- Job: hold the idle end of a robot cleaner's brush roller. The owner lifts the roller out, with this part on it, to clear hair.
- Datum: the roller's axis, with z = 0 at the part's end toward the roller; the roller's thrust face is at z −0.2.
- Roller pin: 3 mm, with a head of 4.2 mm diameter from z 5.3 to 6.1.
- The pin runs in an oiled bronze bush, 6 mm outside, from z 0 to 5. The bush must not turn in this part.
- Seat in the body, from z 5 outward (the rest of this part stands free in the brush's trough): 12.7 mm between its side walls at the mouth, 12.35 mm at the roof, which is 6.1 mm above the axis; open below. A removable guard closes it with a rib 6.1 mm below the axis and a stop at z 9.6.
- Radial load up to 7 N when the brush jams; 1,140 rpm.
- Hair and grit all round. 50,000 a year.

Hair is what kills this bearing, so I make the block a blind cup. The outer end is closed by a 1.5 mm wall, and the only way in is the narrow gap at the roller's thrust face.

Outside it is a 12 mm square, 9.5 mm long, with 1.5 mm corners. The square can't turn between the seat's walls, and goes in with any of its four sides up, once the owner has turned it to within about 5 degrees of square. It has at least 0.17 mm of play to each side and 0.1 mm at roof, rib and stop.

The bush is pressed into a bore of 5.94 mm, 5 mm deep. Behind it a recess of 4.8 mm diameter runs to z 8 and clears the pin's head. The head is wider than the bush's bore, so bush and block stay on the roller when it comes out.

The bush sees 7 / (3 × 5) = 0.5 MPa on average. The seat holds the block only beyond the bush, so the load gathers at the bush's outer end. If 1 mm of its length took it all, that would be 7 / (3 × 1) = 2.3 MPa, still little for oiled bronze, and the block itself is lightly loaded. Acetal slides easily into a gritty seat and keeps its size. It moulds in one straight pull, with 0.5 degrees of draft outside.

The part in build123d (millimetres):

```python
"""Bearing block."""

from build123d import *

THIN = 1.5
DRAFT = 1.0
PRESS = 0.03
ROLLER_BUSH_L = 5
BLOCK = 12
BLOCK_L = 9.5


def disc(r, *at):
    with BuildSketch() as s:
        with Locations(*(at or [(0, 0)])):
            Circle(r)
    return s.sketch


def poly(*corners):
    """A polygon; a corner's third number is its radius."""
    with BuildSketch() as s:
        turn = sum(a[0] * b[1] - b[0] * a[1] for a, b in zip(corners, corners[1:] + corners[:1]))
        Polygon(*[c[:2] for c in corners[:: 1 if turn > 0 else -1]], align=None)
        for c in corners:
            if len(c) > 2 and c[2]:
                fillet(s.vertices().sort_by_distance((*c[:2], 0))[0], c[2])
    return s.sketch


def rect(x0, x1, y0, y1, r=0):
    return poly((x0, y0, r), (x1, y0, r), (x1, y1, r), (x0, y1, r))


def oblong(w, l, r=0, at=(0, 0)):
    return rect(at[0] - w / 2, at[0] + w / 2, at[1] - l / 2, at[1] + l / 2, r)


def prism(sketch, z0, z1, draft=DRAFT):
    """The sketch drawn from z0 to z1, narrowing on its way by the draft."""
    way, solids = Vector(0, 0, z1 - z0), []
    for face in (Pos(0, 0, z0) * sketch).faces():
        solid = Solid.extrude(face, way)
        sides = [f for f in solid.faces() if abs(f.normal_at().Z) < 0.5]
        solids.append(solid.draft(sides, Plane((0, 0, z0), z_dir=way), draft) if draft else solid)
    return Part(solids)


def pad(sketch, z0, z1, draft=DRAFT):
    add(prism(sketch, z0, z1, draft))


def pocket(sketch, z0, z1, draft=DRAFT):
    add(prism(sketch, z0, z1, draft), mode=Mode.SUBTRACT)


with BuildPart() as block:
    pad(oblong(BLOCK, BLOCK, 1.5), 0, BLOCK_L, 0.5)
    pocket(disc(3 - PRESS), 0, ROLLER_BUSH_L, 0)
    pocket(disc(2.4), ROLLER_BUSH_L, BLOCK_L - THIN)

result = block.part
```
